- Needed: 12,000 a year, for left and right legs of a walking robot used indoors.
- The part turns with an upright hip servo and carries the next servo, which lifts the leg.
- Datum: hip axis, x outward, z = 0 at the top of the hip servo's horn, on which the part lies.
- Horn: 7 mm hub, one arm along +x with pilot holes every 2 mm from x = 4.5 to 14.5. A 2 mm centre screw enters the shaft from above.
- Lift servo: lies on its side under the part, case 22.8 mm long and 12.2 mm high, centred at x = 49.8. Its shaft points to +y on one side of the robot and −y on the other.
- A counter-plate below the servo follows this part's pattern and squeezes it with 60 N.
- Load: the foot pushes up with 1.7 N at x = 53; the leg's weight, 0.3 N, acts at x = 58.

Both neighbours touch the same level face, so this can be a flat 3 mm acrylic plate, cut by laser. It is symmetrical about x and fits either side.

The outer end is 34.5 x 15 mm. Its four 3.2 mm holes on 28.5 x 9 mm let M3 bolts pass 1.35 mm clear of the case ends. Two are used, on one diagonal or the other.

At the hip, one 2.2 mm hole takes the centre screw and one at x = 12.5 the horn screw. A hole far out is chosen because the screw holds the arm down against its tail at x = −2.5: about 76 N mm over 15 mm is 5 N, against 8 N from the hole at 6.5.

The neck is 5 mm wide and flares in a long arc. At the horn screw 3.7 mm of width is left, or 5.5 mm³, and 55 N mm gives 10 MPa. That suits walking. A fall can break it here.

The part in CadQuery (millimetres):

```python
"""Hip arm. Origin on the hip axis, x outward."""

import cadquery as cq

CASE_X = -5.3  # middle of the case, from the output axis
HORN_FIRST_HOLE, HORN_HOLE_PITCH = 4.5, 2
HORN_HOLES = [HORN_FIRST_HOLE + k * HORN_HOLE_PITCH for k in range(6)]
SHEET = 3
CORNER_R = 0.5
HORN_SCREW_HOLE, BOLT_HOLE = 2.2, 3.2
ARM_W, ARM_NECK_W, CLAMP_L = 15, 5, 34.5
ARM_TAIL, ARM_NECK_END, ARM_SHOULDER_R = 2.5, 4, 8
BOLT_PITCH_L, BOLT_PITCH_W = 28.5, 9
COXA = 44.5  # hip axis to lift axis
CLAMP_X = COXA - CASE_X
ARM_SCREW_R = HORN_HOLES[4]

shoulder, end = CLAMP_X - CLAMP_L / 2, CLAMP_X + CLAMP_L / 2
arm = (
    cq.Workplane("XY")
    .moveTo(-ARM_TAIL, 0)
    .lineTo(-ARM_TAIL, ARM_NECK_W / 2)
    .lineTo(ARM_NECK_END, ARM_NECK_W / 2)
    .tangentArcPoint((shoulder, ARM_W / 2), relative=False)
    .lineTo(end, ARM_W / 2)
    .lineTo(end, 0)
    .close()
    .extrude(SHEET)
    .mirror("XZ", union=True)
)
arm = arm.edges("|Z and (<X or >X)").fillet(CORNER_R)
arm = (
    arm.edges("|Z")
    .filter(lambda e: abs(e.Center().x - shoulder) < 0.01)
    .fillet(ARM_SHOULDER_R)
)
arm = (
    arm.faces(">Z")
    .workplane(origin=(0, 0, 0))
    .pushPoints([(0, 0), (ARM_SCREW_R, 0)])
    .hole(HORN_SCREW_HOLE)
    .faces(">Z")
    .workplane(origin=(CLAMP_X, 0, 0))
    .rarray(BOLT_PITCH_L, BOLT_PITCH_W, 2, 2)
    .hole(BOLT_HOLE)
)

result = arm
```
